- Turns a motor shaft's rotation into the 7 mm stroke of a diaphragm pump's rod, at 1,400 rpm, all day.
- Datum: the shaft's shoulder, 20 in diameter. From there the shaft is 14 in diameter for 27 mm, with a 5 mm wide key standing 9 from the axis; an M10 thread follows.
- A sealed ball bearing, 25 x 47 x 12, sits with its middle 10 from the shoulder. Its inner ring is 32 across outside. It must not creep or wander along its seat.
- The rod's eye, 20 wide, is centred on the bearing.
- A flat counterweight comes next on the shaft and must clear that eye. A nut clamps the stack against the shoulder.
- Full vacuum pulls the rod upward with 0.1013 x 4,130 = 418 N. The diaphragm's stretch raises this to about 700 N, an estimate to be tested.
- 6,000 are needed a year.

A 7 mm stroke needs a journal 3.5 mm off the shaft's axis. The part is turned from C45, the keyway broached and the journal ground, then zinc plated with the fits masked.

Under vacuum the pull points up while the inner ring turns, so a loose ring would creep. The journal is therefore 25.01 mm, a light press fit. A 30 mm flange, 4 thick, locates the bearing and touches only its 32 mm inner ring. A circlip groove, 1.3 wide, holds the other side.

The journal is 17 mm long, which puts the end face 21 from the shoulder. The rod's eye ends at 20, so the counterweight clears it by 1 mm.

The keyway lies on the thick side, where 6.7 mm of steel remains over it. Opposite, the journal's surface is only 9.0 mm from the shaft's axis, and a keyway 9.3 deep would break through. The thin wall there is 2 mm, and 1.45 under the circlip groove.

The part in CadQuery (millimetres):

```python
"""Eccentric."""

import cadquery as cq

throw = 3.5
shaft_d = 14
key_w = 5
key_top = 9.3
bearing_bore = 25
bearing_w = 12
flange_d = 30
flange_t = 4
journal_len = 17
journal_groove = (23.9, 1.3)

body = (
    cq.Workplane("XY", origin=(throw, 0, 0))
    .circle(flange_d / 2)
    .extrude(flange_t)
    .faces(">Z")
    .workplane()
    .circle((bearing_bore + 0.01) / 2)  # k5 seat of bearing 6005
    .extrude(journal_len)
    .faces(">Z")
    .edges()
    .chamfer(0.5)
)

ring = (
    cq.Workplane("XY", origin=(throw, 0, flange_t + bearing_w))
    .circle(flange_d / 2)
    .circle(journal_groove[0] / 2)
    .extrude(journal_groove[1])
)

keyed_bore = (
    cq.Workplane("XY")
    .circle(shaft_d / 2)
    .extrude(flange_t + journal_len)
    .union(
        cq.Workplane("XY").box(
            key_top, key_w, flange_t + journal_len, centered=(False, True, False)
        )
    )
)

result = body.cut(ring).cut(keyed_bore)
```
